The outer shell of an outdoor box is made in two halves, which meet at the four upright corners. A 4 mm joint between them is filled with sealant and must take up the shell's growth in the sun. Something has to back the joint.

- Corner shape: a bevel cuts 55 mm off the side face and 125 mm off the end face.
- Below the joint: an aluminium casting with 4 mm walls.
- Above it: a post of 2 mm aluminium sheet with the same outer faces. It must stay free to move.
- Window edges turn inward 169 mm from the sharp corner along the side, and 233 mm along the end. The casting's wall there is 4 mm thick.
- Rain, -15 to 40 °C, no load but the sealant's pressure.

Quantity: 240 a year.

Since the upper post must stay free, the backing strip belongs to the lower casting. It stands inside the casting's wall, so its outer face follows the corner 4 mm in. Behind the 2 mm post that leaves a 2 mm gap, and the post can grow without rubbing.

It is a 2 mm strip of 5052 sheet with two folds, which follow the side face, the bevel and the end face. The alloy folds well and welds to the casting. At 40 mm high and centred on the casting's top, it has 20 mm to weld on, 4 mm behind the joint and 16 mm behind the post.

Both ends stop 10 mm short of the window edges, which leaves 6 mm to the casting's turned-in wall, so the strip drops in without trimming. It carries no load, so thicker sheet would gain nothing. It is coated together with the casting after welding.

If the strip were bare, the sealant would stick to it as well as to the casting and the post. Held on three sides it stretches poorly, and can tear as the post moves. So after coating, and before the post goes on, the 20 mm of the strip's outer face above the casting is covered with polyethylene tape, which the sealant doesn't stick to. The tape is 0.1 mm thick, and leaves 1.9 mm of the gap behind the post.

CAD program (CadQuery, mm):

```python
"""Post splice."""

import math
import cadquery as cq

WIDTH = 1500
LENGTH = 1950
SIDE, END = WIDTH / 2, LENGTH / 2
SKIN = 2  # aluminium sheet of the post and of this strip
BEVEL = (125, 55)  # upright corners, along x and y
END_WINDOW = (517, 635, 423)  # half width, height of the middle, half height
SIDE_WINDOW = (806, 630, 356)
CAP_WALL = 4
SPLICE_H = 40  # the upper half's outer face is taped after coating, so that the sealant doesn't stick to it


def bend_radius(t):
    return t if t < 3 else t + 1


POST_SIDE, POST_END = SIDE_WINDOW[0] - END, END_WINDOW[0] - SIDE


def section(depth):
    """Corners of the strip's face that lies this deep inside the post's outer face."""
    short = depth * math.tan(math.atan2(*BEVEL) / 2), depth * math.tan(math.atan2(*BEVEL[::-1]) / 2)
    return [(-depth, POST_SIDE + 10), (-depth, -BEVEL[1] - short[0]), (-BEVEL[0] - short[1], -depth), (POST_END + 10, -depth)]


outer, inner = section(CAP_WALL), section(CAP_WALL + SKIN)
splice = cq.Workplane("XY").polyline(outer + inner[::-1]).close().extrude(SPLICE_H / 2, both=True)
for corners, radius in ((inner[1:3], bend_radius(SKIN)), (outer[1:3], bend_radius(SKIN) + SKIN)):
    for x, y in corners:
        splice = splice.edges("|Z").edges(cq.selectors.NearestToPointSelector((x, y, 0))).fillet(radius)

result = splice
```
